A drag chain 160 mm wide and 50 mm high lies on a steel deck and must not wander more than 5 mm to either side as it is picked up and laid down. One guide stands on each side. Take the datum on the chain's centreline at the deck's top, midway along the guided run. M6 studs stand at x = ±290 and ±870, 119 mm either side of the centreline. On one side a switch bracket shares the guide's footing, on studs at x = -438 and -398. That side also carries a thin cable, in clips on M5 studs at x = -210, 160, 530 and 900, z = 72.

The chain's fixed bracket has a flange 200 mm wide that begins at x = 935, and moving parts pass at z = 120. The only load is the chain rubbing sideways, indoors. The yearly need is 80.

An angle folded from 2 mm DC01 gives a smooth wall toward the chain and a foot behind it for the studs. The wall stands 83 mm from the centreline, leaving 3 mm of play beside the chain.

The wall is 100 mm high. The chain itself is only 50, but the cable clips need sheet at z = 72, and the top edge still clears the moving parts by 20 mm. The clip studs are pressed in with flush heads, so nothing catches the chain. The foot is 50 mm deep, with 6.6 mm holes 36 mm behind the chain face.

At 1,860 mm long, the guide ends 5 mm short of the fixed bracket's flange. The main stud holes are symmetrical, so the same piece turned end for end serves the other side. There the clip and switch holes stay empty, which costs less than keeping two versions.

CAD program (CadQuery, mm):

```python
"""Chain guide. Its face toward the chain is smooth; the left limit switch and its lead lie behind it. Origin: under the middle of that face."""

import cadquery as cq

CLEAR = {4: 4.5, 5: 5.5, 6: 6.6, 8: 9, 10: 11, 12: 13.5, 16: 18, 20: 22}
SHEET = 2
TIE_TOP = 200
DECK_TOP = TIE_TOP + SHEET
CLIP_STUD = (5, 12)
STROKE = 2300
LINE_CLIP_SCREW = 12
CHAIN_Y = -120
CHAIN_W = 160
TROUGH_H = 100
GUIDE_X, GUIDE_L, GUIDE_FOOT, GUIDE_PLAY = -1000, 1860, 50, 3  # two angles guide the chain, which lies on the deck
GUIDE_Y, GUIDE_STUD_XS, GUIDE_STUD_Y = CHAIN_W / 2 + GUIDE_PLAY, (-870, -290, 290, 870), 36
FLAG_X = -1360
FLAG_FLAT = 90
SWITCH_LEAD = FLAG_FLAT / 2 + 13  # from the middle of the moving cam that presses the switches, at either end of its stroke, to the switch there
SWITCH_XS = (FLAG_X - SWITCH_LEAD, FLAG_X + STROKE + SWITCH_LEAD)
SWITCH_Z = 256
SWITCH_SCREW_Z = 30
SWITCH_STUD_X = 20
SWITCH_STUDS = [(SWITCH_XS[0] + s * SWITCH_STUD_X, CHAIN_Y + GUIDE_Y + GUIDE_STUD_Y) for s in (1, -1)]
LEAD_Z, LEAD_CLIP_XS = SWITCH_Z + SWITCH_SCREW_Z, [-100 - k * 370 for k in range(4)]


guide = (
    cq.Workplane("YZ")
    .polyline([(0, TROUGH_H), (0, 0), (GUIDE_FOOT, 0), (GUIDE_FOOT, SHEET), (SHEET, SHEET), (SHEET, TROUGH_H)])
    .close()
    .extrude(GUIDE_L / 2, both=True)
)
guide = guide.edges(cq.selectors.NearestToPointSelector((0, SHEET, SHEET))).fillet(SHEET)
guide = guide.edges("|X and <Y and <Z").fillet(2 * SHEET)

stud_holes = (
    cq.Workplane("XY")
    .pushPoints([(x, GUIDE_STUD_Y) for x in (*GUIDE_STUD_XS, *[x - GUIDE_X for x, _ in SWITCH_STUDS])])
    .circle(CLEAR[6] / 2)
    .extrude(SHEET)
)
clip_holes = (
    cq.Workplane("XZ")
    .pushPoints([(x - GUIDE_X, LEAD_Z - LINE_CLIP_SCREW - DECK_TOP) for x in LEAD_CLIP_XS])
    .circle(CLIP_STUD[0] / 2)
    .extrude(-SHEET)
)

result = guide.cut(stud_holes).cut(clip_holes)
```
